Design the shaft that carries and turns the cam of an indexing table, 150 a year. Measured from the cam's middle, the cam's hub reaches 58 each way, with a Ø52 bore and a 16 × 10 key, and must be held without play. Two taper roller bearings, 40 × 80 × 19.75, have their cone backs at ±129.25 and are pushed inward by adjusters. Outside them, from 149 to 175, sit hardened rings of 30 × 35 × 26 on which the oil seals run. At the right a gear unit's hollow shaft, bore 30 with an 8 mm key, begins at 202. At the left a coupling of bore 30 with an 8 mm key slides on from outside, beyond 180. The torque is 139 N m, and 280 at a start; the middle runs in oil splash.

Torque enters through the Ø30 right end, so I check that first. Counting only the Ø26 core beside the 4 mm keyway, 280 N m gives 81 MPa, which tempered C45 carries easily. The seals run on separate hard rings, so the shaft needs no hardening.

I turn it from bar, 546 long, and grind the seats between centres. Diameters fall outward from the cam: 52, 40, 30. Bearings and rings therefore go on from both ends.

The cam comes on from the left, shrunk 0.035 tight against a Ø62 collar at +58, and an M50 × 1.5 thread on the other side takes its nut. A slot along the thread holds the nut's tab washer. All keyways lie in one line, for milling in one setting. The left keyway runs out through the end face. Each end has a centre and an M6 thread for an end screw.

The part in FreeCAD (millimetres):

```python
"""Input shaft. About x, with its keyways toward +y."""

import math
import FreeCAD as App
import Part
from FreeCAD import Vector

PRESS = 0.02
TIGHT = {20: 0.035, 30: 0.012, 40: 0.02, 52: 0.035, 100: 0.012, 150: 0.04, 140: 0.035, 210: 0.045}  # interference by diameter: r6 on a follower's stud, m5 under a seal's ring, p5 under the cam, m6 or n6 under a fixed cone, k5 under the one that its nut moves, N7 round a cup
LEAD, EDGE = 1, 0.5  # lead-in chamfer, broken edge
UNDERCUT = (1.2, 0.4, 4)  # DIN 509 E at ground shoulders: radius, depth, width
PITCH = {4: 0.7, 5: 0.8, 6: 1, 8: 1.25, 10: 1.5, 12: 1.75, 14: 2}
TAPPED = {"ring": (14, 21), "lifting": (14, 28), "pad": (14, 21), "side": (12, 21), "bearing cover": (10, 20), "post flange": (8, 17), "plate": (6, 10), "eccentric": (8, 13.5),
          "table": (12, 23), "cap": (6, 10), "post": (5, 10), "sensor": (5, 10), "lock": (5, 10), "grease": (6, 8), "shaft": (6, 16), "puller": (10, 15)}  # blind threads: size, and depth
WALL = 12
INPUT_BEARING = (40, 80, 19.75, 18, 16)  # 30208
INPUT_CUP_X = 149
INPUT_SEAL = (35, 52, 7)
CAM_NUT, CAM_WASHER = (50, 1.5, 70, 61, 11, 6, 2.5), (74, 1.25, 13, 6, 2.5)
CAM_KEY = (16, 10, 63, 6, 4.3)
END_KEY = (8, 7, 70, 4, 3.3)
FREE_KEY = (8, 7, 63, 4, 3.3)
CAM_W = 116
CAM_BORE = 52
END_D, FREE_END_X, DRIVE_END_X, SEAL_LAND_X = 30, 246, 300, 175
SEAL_RING = (END_D, INPUT_SEAL[0], SEAL_LAND_X - INPUT_CUP_X)  # the input seals run on hardened inner rings, which can be renewed: bore, outside, width
KEYWAY_X = 180
DRIVE_KEY_X = 255
CAM_SEAT_X, THREAD_X, SHAFT_BODY_D, COLLAR_D, COLLAR_X = 54, 75, 47, 62, 66  # the cam is shrunk on against the collar, with its nut on the other side
CENTRE_D = 8.5  # the mouth of the 60 degree centres; behind each lies a thread for an end screw


def drilled(d, depth):
    """The tap drill goes three pitches past a blind thread, and from M14 two."""
    return depth + (3 if d < 14 else 2) * PITCH[d]


def tapped(d, depth):
    """A blind tapped hole down from z = 0: countersink, thread, and the tap drill with its point."""
    core, floor = (d - PITCH[d]) / 2, drilled(d, depth)
    points = [(0, 0), (sunk(d), 0), (d / 2, d / 2 - sunk(d)), (d / 2, -depth), (core, -depth), (core, -floor), (0, -floor - 0.6 * core), (0, 0)]
    profile = Part.Face(Part.makePolygon([Vector(r, 0, z) for r, z in points]))
    return profile.revolve(Vector(0, 0, 0), Vector(0, 0, 1), 360)


def sunk(d):
    """The radius of the countersink at the mouth of a thread."""
    return d / 2 + PITCH[d] / 4


def undercut(radius, z, way, sizes=UNDERCUT):
    """A ground seat's run-out, from its shoulder at z along the seat."""
    _, deep, wide = sizes
    return [(radius - deep, z), (radius - deep, z + way * (wide - 1.5)), (radius, z + way * wide)]


def cone_seat(bearing):
    return (bearing[0] + TIGHT[bearing[0]]) / 2


def circles(shape, places):
    """The round edges about x with the given radii and positions."""
    return [e for e in shape.Edges if isinstance(e.Curve, Part.Circle)
            and any(abs(e.Curve.Radius - r) < 1e-4 and abs(e.Curve.Center.x - x) < 1e-4 for r, x in places)]


def keyway(x, length, width, floor):
    """A round-ended slot along x, open toward +y from its floor."""
    r = width / 2
    x1, x2 = x - length / 2 + r, x + length / 2 - r
    a, b, c, d = Vector(x1, floor, -r), Vector(x2, floor, -r), Vector(x2, floor, r), Vector(x1, floor, r)
    outline = [Part.LineSegment(a, b), Part.Arc(b, Vector(x2 + r, floor, 0), c),
               Part.LineSegment(c, d), Part.Arc(d, Vector(x1 - r, floor, 0), a)]
    return Part.Face(Part.Wire([curve.toShape() for curve in outline])).extrude(Vector(0, WALL, 0))


KEYWAYS = [(0, CAM_KEY[2] + 0.2, CAM_KEY[0], CAM_BORE / 2 - CAM_KEY[3]), (DRIVE_KEY_X, END_KEY[2] + 0.2, END_KEY[0], END_D / 2 - END_KEY[3]),
           (-FREE_END_X, 2 * (FREE_END_X - KEYWAY_X), FREE_KEY[0] - PRESS, END_D / 2 - FREE_KEY[3])]  # P9 at the free end, so that the key stays in its open slot while no coupling is on
TAB_SLOT = (-(CAM_W / 2 + THREAD_X + 4) / 2, THREAD_X + 4 - CAM_W / 2 + CAM_WASHER[3], CAM_WASHER[3], CAM_NUT[0] / 2 - CAM_WASHER[4] - 0.5)

thread_r, relief_r, ring_r, seat_r = CAM_NUT[0] / 2, SHAFT_BODY_D / 2, cone_seat(SEAL_RING), cone_seat(INPUT_BEARING)
cam_r, collar_r, shoulder = (CAM_BORE + TIGHT[CAM_BORE]) / 2, COLLAR_D / 2, INPUT_CUP_X - INPUT_BEARING[2]
seats = ((seat_r, shoulder), (ring_r, INPUT_CUP_X))
threaded = [(cam_r, CAM_SEAT_X - 3), (thread_r, CAM_SEAT_X), (relief_r, CAM_SEAT_X), (relief_r, CAM_W / 2), (thread_r, CAM_W / 2), (thread_r, THREAD_X - 1.5), (relief_r, THREAD_X)]
collar = [*undercut(cam_r, CAM_W / 2, -1)[::-1], (collar_r - EDGE, CAM_W / 2), (collar_r, CAM_W / 2 + EDGE), (collar_r, COLLAR_X - LEAD), (collar_r - LEAD, COLLAR_X), (relief_r, COLLAR_X)]


def half(end):
    return [(relief_r, shoulder), *undercut(*seats[0], 1), (seat_r, INPUT_CUP_X - LEAD), (seat_r - LEAD, INPUT_CUP_X), *undercut(*seats[1], 1), (ring_r, SEAL_LAND_X - 2),
            *undercut(END_D / 2, SEAL_LAND_X, 1), (END_D / 2, end - LEAD), (END_D / 2 - LEAD, end), (0, end)]


points = [Vector(x, r, 0) for r, x in collar + half(DRIVE_END_X)] + [Vector(-x, r, 0) for r, x in reversed(threaded + half(FREE_END_X))]
section = Part.Face(Part.makePolygon(points + points[:1]))
shaft = section.revolve(Vector(0, 0, 0), Vector(1, 0, 0), 360)

roots = [(cam_r - UNDERCUT[1], CAM_W / 2)] + [(r - UNDERCUT[1], side * x) for side in (1, -1) for r, x in seats]
shaft = shaft.makeFillet(3, circles(shaft, [(relief_r, COLLAR_X)]))
shaft = shaft.makeFillet(UNDERCUT[0], circles(shaft, roots))

for slot in (*KEYWAYS, TAB_SLOT):
    shaft = shaft.cut(keyway(*slot))

ends = (App.Placement(Vector(DRIVE_END_X, 0, 0), App.Rotation(Vector(0, 1, 0), 90)),
        App.Placement(Vector(-FREE_END_X, 0, 0), App.Rotation(Vector(0, 1, 0), -90)))
centre = Part.makeCone(CENTRE_D / 2, 0, CENTRE_D / 2 / math.tan(math.radians(30)), Vector(0, 0, 0), Vector(0, 0, -1))
for end in ends:
    for tool in (tapped(*TAPPED["shaft"]), centre):
        shaft = shaft.cut(tool.transformed(end.toMatrix()))

result = shaft
Part.show(result)
```
